Please design the plate that holds a small servo motor inside a robot's forearm and lets its belt be tightened.

Datum: the gear's axis; y right, z up, seen on the seat. The motor's axis is at (−32, −8). Its flange is 40 mm square and 5 mm thick, with four M3 threads on a 46 mm circle at 45° and a 30 mm pilot, 2.5 mm high. The motor stands on the viewer's side of the plate; shaft and belt are on the far side. There the screw heads of the gear's pulley turn 2.5 mm from the plate, out to 17.3 mm from the axis.

The forearm offers two M4 threads, at (−7, −41) and (−7, 39). From its nominal place the motor must slide 1.5 mm toward the gear, to slacken the belt, and 0.7 mm away. A cable liner, 21 mm outside, turns on the gear's axis.

The forearm's inner walls lie 53 mm to the left, 47 above and 55 below. Belt pull at peak is 140 N; the motor weighs 0.75 kg. 1,500 a year.

Motor and plate slide as one, so the plate carries the slots and the motor is simply screwed to it. It is laser cut from 3 mm S235 and zinc plated. Every hole is plain, so nothing is left to drill or tap.

The two slots are 4.5 mm wide and 6.7 long. They run along the line from gear to motor, and their middles lie 0.4 mm toward the motor, which gives the 1.5 and 0.7 mm asked for.

At 3 mm thick, an M3 × 8 screw from the belt side fills the motor's 5 mm flange and no more. It must have a button head: at 1.65 mm high this clears the screws of the gear's pulley by 0.85 mm, where a 3 mm cap head would strike them. A 30.3 mm hole takes the pilot. A 26 mm hole surrounds the cable liner with 2.5 mm to spare, and still 1 mm with the belt fully slack.

The outline is drawn in between the screws and the motor, and stays clear of the left wall when the belt is tight.

The model, in build123d:

```python
"""J4 motor plate. The origin lies 20 mm below the gear's axis; x and y here are the brief's y and z, and z = 0 lies on the seat."""

import math
from collections import namedtuple
from build123d import *

def ring(d, count, start=0, at=(0, 0)):
    """Points on a bolt circle."""
    return [(at[0] + d / 2 * math.cos(a), at[1] + d / 2 * math.sin(a)) for a in (math.radians(start + 360 * k / count) for k in range(count))]


def grid(us, vs):
    return [(u, v) for u in us for v in vs]


UPPER_ARM = 445
J4_RISE = 20
J3_AT = (0, UPPER_ARM)
J4_AT = (0, J4_RISE)
LEAD_IN = 0.5
PITCH = {2: 0.4, 3: 0.5, 4: 0.7, 5: 0.8, 6: 1, 8: 1.25}  # ISO 261
CLEAR = {2: 2.4, 3: 3.4, 4: 4.5, 5: 5.5, 6: 6.6}  # ISO 273
Ring = namedtuple("Ring", "bore od width")
Motor = namedtuple("Motor", "square flange stator brake encoder cap pilot pcd screw shaft reach key plug rated peak grams")
MOTORS = {750: Motor(80, 8, 68, 33, 25, 60, 70, 90, 6, 16, 30, 5, (18.2, 9.8, 9), 2.39, 8.5, 3000),
          400: Motor(60, 6, 60, 29.5, 22, 52, 50, 70, 5, 14, 25, 5, (18.2, 9.8, 9), 1.27, 4.8, 1600),
          150: Motor(40, 5, 61, 32.5, 18, 36, 30, 46, 3, 8, 15, 3, (16.2, 5.5, 4.5), 0.477, 1.67, 750),
          100: Motor(40, 5, 50, 14, 18, 36, 30, 46, 3, 8, 15, 3, (16.2, 5.5, 4.5), 0.318, 1.18, 550)}
HollowShaft = namedtuple("HollowShaft", "bore shaft end end_d pcd screw")
HOLLOW = {"J1": HollowShaft(36, 44, 39.5, 54, 45, 4), "J3": HollowShaft(29, 35, 33.5, 42, 35.5, 3), "J4": HollowShaft(23, 28, 31.5, 35, 29, 3)}
WATTS = {"J1": 750, "J2": 750, "J3": 400, "J4": 150, "J5": 100, "J6": 100}
Belt = namedtuple("Belt", "pitch teeth gear_teeth motor_teeth")
BELTS = {"J1": Belt(5, 70, 40, 40), "J3": Belt(5, 114, 30, 30), "J4": Belt(3, 55, 40, 25), "J5": Belt(3, 94, 25, 25)}


def pitch_radius(pitch, teeth):
    return pitch * teeth / (2 * math.pi)


def centres(joint):
    """The distance between a belt's two pulleys."""
    belt = BELTS[joint]
    free = belt.pitch * (belt.teeth - (belt.gear_teeth + belt.motor_teeth) / 2)
    return (free + math.sqrt(free ** 2 - 8 * pitch_radius(belt.pitch, belt.gear_teeth - belt.motor_teeth) ** 2)) / 4


def motor_holes(watts, at=(0, 0)):
    return ring(MOTORS[watts].pcd, 4, 45, at)


BELT_WAY = {"J1": 0, "J3": -86, "J4": 194, "J5": -13}  # from the gear to its motor
MOTOR_AT = {joint: ring(2 * centres(joint), 1, BELT_WAY[joint], at)[0] for joint, at in (("J1", (0, 0)), ("J3", J3_AT), ("J4", J4_AT), ("J5", (0, 0)))}
SLACKEN, TIGHTEN = 1.5, {"J1": 1.5, "J3": 1, "J4": 0.7}  # travel of a motor in its slots
J4_PLATE_T = 3
J4_PLATE = [(-52, -8.5), (-28, -8.5), (-16, -27), (2, -27), (17, 8), (17, 32), (2, 65), (-16, 65), (-28, 33), (-52, 33)]
J4_PLATE_SCREWS = grid([-7], (-21, 59))


def plane(axis, at):
    """The plane square to an axis. Points on it are (y, z) for X, (x, z) for Y and (x, y) for Z."""
    return {"X": Plane.YZ.offset(at), "Y": Plane.XZ.offset(-at), "Z": Plane.XY.offset(at)}[axis[-1]]


def sign(way):
    return -1 if way[0] == "-" else 1


def toward(way):
    return Vector(*(sign(way) * (way[-1] == axis) for axis in "XYZ"))


def spot(way, at, point=(0, 0), turn=0):
    """A place on a plane, with its z along way and its x turned from the plane's."""
    base = plane(way, at)
    x_dir = base.x_dir * math.cos(math.radians(turn)) + base.y_dir * math.sin(math.radians(turn))
    return Plane(base.from_local_coords(point), x_dir=x_dir, z_dir=toward(way)).location


def circles(d, points=((0, 0),)):
    with BuildSketch() as sketch:
        with Locations(*points):
            Circle(d / 2)
    return sketch.sketch


def polygon(points, radius=0, grow=0):
    area = sum(a[0] * b[1] - b[0] * a[1] for a, b in zip(points, points[1:] + points[:1]))
    with BuildSketch() as sketch:
        Polygon(*(points if area > 0 else points[::-1]), align=None)
        if grow:
            offset(amount=grow, kind=Kind.INTERSECTION)
        if radius:
            fillet(sketch.vertices(), radius)
    return sketch.sketch


def slots(length, width, points, turn=0):
    with BuildSketch() as sketch:
        with Locations(*points):
            SlotOverall(length, width, rotation=turn)
    return sketch.sketch


def turned(profile):
    """A solid of revolution about z, from (diameter, z) points."""
    with BuildPart() as part:
        revolve(Plane.XZ * polygon([(d / 2, z) for d, z in profile]), Axis.Z)
    return part.part


def predrill(feature):
    """Diameter of the drill before a tap or reamer, and how much deeper it goes."""
    d, beyond = (feature.d - PITCH[feature.d], 2 * PITCH[feature.d]) if feature.kind == "tap" else (feature.d - 0.2, 1)
    return round(d + 0.001, 1), 0 if feature.other else beyond


def machine(features):
    """Cuts the features out of the part that is being built."""
    tools = []
    for f in features:
        depth, d, tilt = abs(f.top - f.bottom), f.d, Rot(0, f.tilt, 0)
        if f.shape:
            tools += [tilt * Solid.extrude(plane(f.way, f.bottom) * face, toward(f.way) * depth) for face in f.shape.faces()]
            continue
        wall = [(d, 0), (d, -depth)]
        if f.kind == "seat":
            wall = [(d + 2 * LEAD_IN, 0), (d, -LEAD_IN), (d, -depth)]
        if f.kind == "drill" and f.other:
            wall = [(f.other, 0), (d, (d - f.other) / 2), (d, -depth)]
        if f.kind in ("tap", "ream") and not f.other:
            core, beyond = predrill(f)
            wall += [(core, -depth), (core, -depth - beyond)]
        profile = [(0, 0), *wall, (0, wall[-1][1])]
        if f.kind in ("spigot", "step", "ring"):
            profile = [(f.other, 0), (f.other, -depth), (d, -depth)] + ([(d, -LEAD_IN), (d - 2 * LEAD_IN, 0)] if f.kind == "spigot" else [(d, 0)])
        tool = turned(profile).solid()
        tools += [tilt * spot(f.way, f.top, point) * tool for point in f.at]
    add(tools, mode=Mode.SUBTRACT)


def sheet(sketch, thickness, features=()):
    with BuildPart() as part:
        extrude(sketch, thickness)
        if features:
            machine(features)
    return part.part


def motor_plate_blank(joint, corners, screws, width):
    """The slots run along the belt, which the motor tightens by sliding."""
    with BuildSketch() as blank:
        add(polygon(corners, MOTORS[WATTS[joint]].screw + 1))
        add(circles(MOTORS[WATTS[joint]].pilot + 0.3, [MOTOR_AT[joint]]), mode=Mode.SUBTRACT)
        middles = [ring(SLACKEN - TIGHTEN[joint], 1, BELT_WAY[joint], screw)[0] for screw in screws]
        add(slots(width + SLACKEN + TIGHTEN[joint], width, middles, BELT_WAY[joint]), mode=Mode.SUBTRACT)
    return blank.sketch


J4_GUIDE = Ring(19, HOLLOW["J4"].bore - 2, 73)

blank = motor_plate_blank("J4", J4_PLATE, J4_PLATE_SCREWS, CLEAR[4])

result = sheet(blank - circles(CLEAR[3], motor_holes(150, MOTOR_AT["J4"])) - circles(J4_GUIDE.od + 2 * SLACKEN + 2, [J4_AT]), J4_PLATE_T)
```
